An M16 tie rod of an electric cylinder is tightened from the front of a steel flange whose face later lies flat on a machine. The nut works in a round pocket, 26 mm across and 31 mm deep, with a 17 mm hole in its floor from which the rod stands up 19 mm. It must clamp 25 kN at 80 N m and bear up to 40 kN, and neither it nor anything on it may stand out of the pocket; 800 a year.

An ordinary M16 hexagon nut is about 27 mm over its corners and needs room for a socket wrench as well, so it does not fit the pocket. A round sleeve with its drive inside does.

It is 25 mm across and 30 mm long, which leaves it 1 mm below the flange's face. The lower 20 mm are threaded, more than one diameter, and take the rod's whole end. Above that, a 17.5 mm bore gives chip room for a broached 17 mm hexagon, 9 mm deep, wide enough for a strong key.

The face bears on a ring from 17 to 24 mm, or 225 mm², so 40 kN presses with 178 MPa. Tempered 42CrMo4, turned from bar and blackened, takes this and the wrench load on the socket's wall, 2.7 mm at the hexagon's corners.

CAD program (CadQuery, mm):

```python
"""Tie rod nut. A round sleeve nut with a hexagon socket; z = 0 is the face that bears."""

from math import cos, radians, tan
import cadquery as cq

EDGE = 0.5
LEAD_IN = 1
DRILL_POINT = 140
TIE_D = 16
TIE_NUT_D, TIE_NUT_L, TIE_NUT_HEX, TIE_NUT_SOCKET = 25, 30, 17, 9
TIE_NUT_PILOT = 17.5
TIE_NUT_PILOT_L = 10


def point_of(d, angle=DRILL_POINT):
    """Height of a drill's point."""
    return d / 2 / tan(radians(angle / 2))


def drilled_hole(z, d, depth, angle=DRILL_POINT):
    return (
        cq.Workplane("XZ", origin=(0, 0, z))
        .polyline([(0, 0), (d / 2, 0), (d / 2, -depth), (0, -depth - point_of(d, angle))])
        .close()
        .revolve(360, (0, 0, 0), (0, 1, 0))
    )


part = (
    cq.Workplane("XY")
    .circle(TIE_NUT_D / 2)
    .extrude(TIE_NUT_L)
    .faces("<Z").edges().chamfer(EDGE)
    .faces(">Z").edges().chamfer(LEAD_IN)
    .faces(">Z").workplane(origin=(0, 0, TIE_NUT_L)).hole(TIE_D)
    .cut(drilled_hole(TIE_NUT_L, TIE_NUT_PILOT, TIE_NUT_PILOT_L))
)
socket = (
    cq.Workplane("XY", origin=(0, 0, TIE_NUT_L))
    .polygon(6, TIE_NUT_HEX / cos(radians(30)))
    .extrude(-TIE_NUT_SOCKET)
)

result = part.cut(socket)
```
